Datum (mm): trunking face z 0, trunking's middle y 0, bracket's middle x 0.

- Job: holds the cable end of a tap-off box against its trunking; released by hand.
- Trunking: edge at y 54, lip 3 thick, 5 free behind it to a depth of 25.
- Box: back face z 12, guides 25.4 apart, a stop rib at x −8.5 ending at y 74, detent notches in the +x guide at y 60.7 and 65.2.
- Recess in the box's top wall for the head: 68.8 wide, floor y 77, up to z 23.3. Two pockets go on to z 28.3, at x −22.4 to −4.6 and 17.6 to 34.4.
- Keeper plate: z 2.7 to 5.7, y 62 to 77.
- Motion: 4.5 outward, staying open or shut by itself.
- Load: up to 40 N on the lip.
- 20,000 a year, indoors, flame-retardant.

This is a latch with a wide head, moulded in one piece in PA6-GF30. A 6 mm plate, 25 mm wide, runs in the guides. Its claw reaches 3.7 mm behind the lip, and 4.5 mm of travel takes it 0.8 mm clear of the trunking.

A slit arm, 1.7 mm thick, carries the detent's nose, so no separate spring is needed. The arm bends about 0.8 mm between the notches.

The head is a 2.2 mm wall across the plate's outer end, 68 mm wide. It lies in the recess of the top wall with 0.4 mm at each end, and two tongues fill the pockets up to z 28. The head has two shallow recesses, 9 × 7 mm, in its outer face; one slide in the mould forms both. The thick plate is cored beside the head to keep sections even.

CAD program (CadQuery, mm):

```python
"""Steady bracket."""

import cadquery as cq

BACK = 12
SHELL = 2.5
CASING, CASING_LIP = 54.3, 3
CLAMP_W = 25
CLAMP_T = 6
CLAMP_LIFT = 4.5
CLAW = 4
TOE = -22
CLAMP_PLAY = 0.15  # in its guide, and behind the lip
CLAMP_Z, CLAW_Z = BACK - CLAMP_PLAY, -CASING_LIP - CLAMP_PLAY
DETENT_T, DETENT_Y, DETENT_ROOT, DETENT = 1.7, 60.7, 77, 1  # a spring arm and its nose
STOP_X, STOP_Y = -8.5, 74
KEEPER_Y = 62
BRACKET_W = 68
BRACKET_Y = 77.3
BRACKET_T = 2.2
BRACKET_Z = (23, 28)
TONGUES, BRACKET_POCKETS = [(-22, -5), (18, 34)], (-13, 15)
LOCK_Y = 68
LOCK_D = 5
LOCK_NECK = 2.8


def pad(x0, x1, y0, y1, z0, z1, draft, r=0.0):
    """A rectangle at z0, drawn to z1 and narrowing by its draft."""
    plan = cq.Sketch().rect(abs(x1 - x0), abs(y1 - y0))
    if r:
        plan = plan.vertices().fillet(r)
    plane = cq.Plane(
        origin=((x0 + x1) / 2, (y0 + y1) / 2, z0), xDir=(1, 0, 0), normal=(0, 0, z1 - z0)
    )
    return cq.Workplane(plane).placeSketch(plan).extrude(abs(z1 - z0), taper=draft)


def latch(top):
    """A slide whose claw goes behind the casing's lip. A detent holds it shut or open; while it is shut, its toe keeps the box off the trunking."""
    half, rear, stem, tip = CLAMP_W / 2, CLAMP_Z - CLAMP_T, KEEPER_Y - CLAMP_LIFT, CASING - CLAW
    slide = pad(-half, half, CASING + 0.3, top, CLAMP_Z, rear, 1)
    nose = (
        cq.Workplane("XY", origin=(0, 0, CLAMP_Z))
        .polyline([
            (half - 0.5, DETENT_Y - 1.75),
            (half + DETENT, DETENT_Y - 0.25),
            (half + DETENT, DETENT_Y + 0.25),
            (half - 0.5, DETENT_Y + 1.75),
        ])
        .close()
        .extrude(-CLAMP_T, taper=1)
    )

    # claw and toe
    claw = (
        cq.Workplane("YZ", origin=(-half, 0, 0))
        .polyline([
            (CASING + 0.3, CLAMP_Z),
            (CASING + 0.15, CLAW_Z),
            (tip + 1.5, CLAW_Z),
            (tip, CLAW_Z - 0.8),
            (tip + 0.2, TOE),
            (stem - 0.3, TOE),
            (stem, rear),
            (stem, CLAMP_Z),
        ])
        .close()
        .extrude(CLAMP_W)
        .intersect(pad(-half, half, 40, top, CLAMP_Z, TOE, 1))
    )
    for way in (1, -1):
        claw = claw.cut(pad(way * 1.1, way * 9.8, 40, CASING + 0.5, TOE, CLAW_Z - 3.5, 0.6))

    # slits that free the detent's arm, the stop's slot, a coring, and a keyhole that stays empty in this bracket
    slit = half - DETENT_T - 1.7
    keyhole = (
        cq.Workplane("XY", origin=(0, LOCK_Y, rear))
        .circle((LOCK_D + 0.6) / 2)
        .extrude(CLAMP_T, taper=0.6)
    )
    return (
        slide.union(nose)
        .union(claw)
        .cut(pad(slit, half - DETENT_T, stem + 0.1, DETENT_ROOT, rear, CLAMP_Z, 0.6, 0.6))
        .cut(pad(slit, half + 2, stem + 0.1, DETENT_Y - 1.8, rear, CLAMP_Z, 0.6, 0.6))
        .cut(pad(STOP_X - 1.5, STOP_X + 1.5, stem + 3, STOP_Y + 0.06, rear, CLAMP_Z, 0.6))
        .cut(pad(4.7, slit - 2.2, stem + 2, STOP_Y - 2.5, rear, CLAMP_Z - SHELL, 1))
        .cut(keyhole)
        .cut(pad(-LOCK_NECK / 2 - 0.25, LOCK_NECK / 2 + 0.25, LOCK_Y - CLAMP_LIFT - 2, LOCK_Y,
                 rear, CLAMP_Z, 0.6, 1.2))
    )


def make_bracket():
    """The cable end's latch; its head lies in the top wall."""
    half, top = BRACKET_W / 2, BRACKET_Y + BRACKET_T
    bracket = (
        latch(BRACKET_Y + 1)
        .union(pad(-half, half, BRACKET_Y, top, CLAMP_Z, CLAMP_Z - CLAMP_T, 0.6))
        .union(pad(-half, half, BRACKET_Y, top, CLAMP_Z, BRACKET_Z[0], 0.6))
    )
    for x0, x1 in TONGUES:
        bracket = bracket.union(pad(x0, x1, BRACKET_Y, top, CLAMP_Z, BRACKET_Z[1], 0.6))
    bracket = bracket.cut(
        pad(-5, 5, LOCK_Y + 5, BRACKET_Y - 0.3, CLAMP_Z - CLAMP_T, CLAMP_Z - SHELL, 1)
    )  # coring
    pockets = (
        cq.Workplane("XZ", origin=(0, top, 0))
        .pushPoints([(x, 16.5) for x in BRACKET_POCKETS])
        .rect(9, 7)
        .extrude(1.2)
    )
    return bracket.cut(pockets)


result = make_bracket()
```
